The cover of an outdoor-grade electrical case closes on a flat, moulded rim. This part keeps the water out.

- Groove in the cover: 2.66 mm wide, 1.5 mm deep.
- Its centreline is a rectangle of 140.1 x 115.1 mm, cut in at each corner to pass inside the cover screw at 5.85 mm from the screw's centre. The bends back into the sides have a radius of 2.85 mm.
- Four M4 screws, at x = ±66 and y = ±53.5 mm from the middle, pull the cover down until it touches the rim.
- IP67, with splashes of chlorinated water, 5 to 50 °C.
- Fitters open the case on site and turn the cover over; the seal must stay in it.
- 10,000 a year.

The corners rule out cut cord: it would spring out of a 2.85 mm bend, and its glued joint is a likely leak. So the seal is moulded as one closed loop in the groove's own shape. EPDM stands chlorinated water and keeps its spring.

The section is a 2 mm round. In a 1.5 mm groove it is squeezed by 25%. It fills 3.14 of the groove's 3.99 mm², so the rubber has somewhere to go and the cover can close on the rim.

A 2 mm cord lies loose in a 2.66 mm groove and would drop out whenever the cover is held with its groove down, as when it is lifted off or put back. Eighteen pips along the straight sides, 24 mm apart, are 2.9 mm across and grip the groove's walls. Each is only 1.5 mm long and 1 mm high, so the rubber that it adds can move along the groove and the round still seals above and below.

The part in CadQuery (millimetres):

```python
"""Cover seal. Moulded to the shape of its groove, in which its pips hold it while the cover is turned over."""

import cadquery as cq

CASE_L = 145
CASE_W = 120
CASE_R = 6.5
CORNER = (CASE_L / 2 - CASE_R, CASE_W / 2 - CASE_R)
CORD, CORD_INSET, PIP_W, PIP_PITCH = 2, 2.45, 2.9, 24  # cover seal


def seal_line(inset):
    """The outline, its four corners cut back to r round their screws."""
    x, y = CASE_L / 2 - inset, CASE_W / 2 - inset
    cx, cy = CORNER
    r = 3.4 + inset
    f = 5.3 - inset
    corner = [
        (x, cy - r - f),
        (x - f, cy - r),
        (cx, cy - r),
        (cx - r, cy),
        (cx - r, y - f),
        (cx - r - f, y),
    ]
    line = cq.Workplane("XY").moveTo(x, -(cy - r - f))
    for i, j in [(1, 1), (-1, 1), (-1, -1), (1, -1)]:
        points = [(i * px, j * py) for px, py in corner]
        if i * j < 0:
            points.reverse()
        for start, end in zip(points[::2], points[1::2]):
            line = line.lineTo(*start).tangentArcPoint(end, relative=False)
    return line.close()


path = seal_line(CORD_INSET)
start = path.val().startPoint()
seal = (
    cq.Workplane(cq.Plane(origin=start, xDir=(1, 0, 0), normal=(0, 1, 0)))
    .circle(CORD / 2)
    .sweep(path)
)
end_pips = (
    cq.Workplane("XY")
    .rarray(PIP_PITCH, CASE_W - 2 * CORD_INSET, 5, 2)
    .box(1.5, PIP_W, 1)
)
side_pips = (
    cq.Workplane("XY")
    .rarray(CASE_L - 2 * CORD_INSET, PIP_PITCH, 2, 4)
    .box(PIP_W, 1.5, 1)
)

result = seal.union(end_pips).union(side_pips)
```
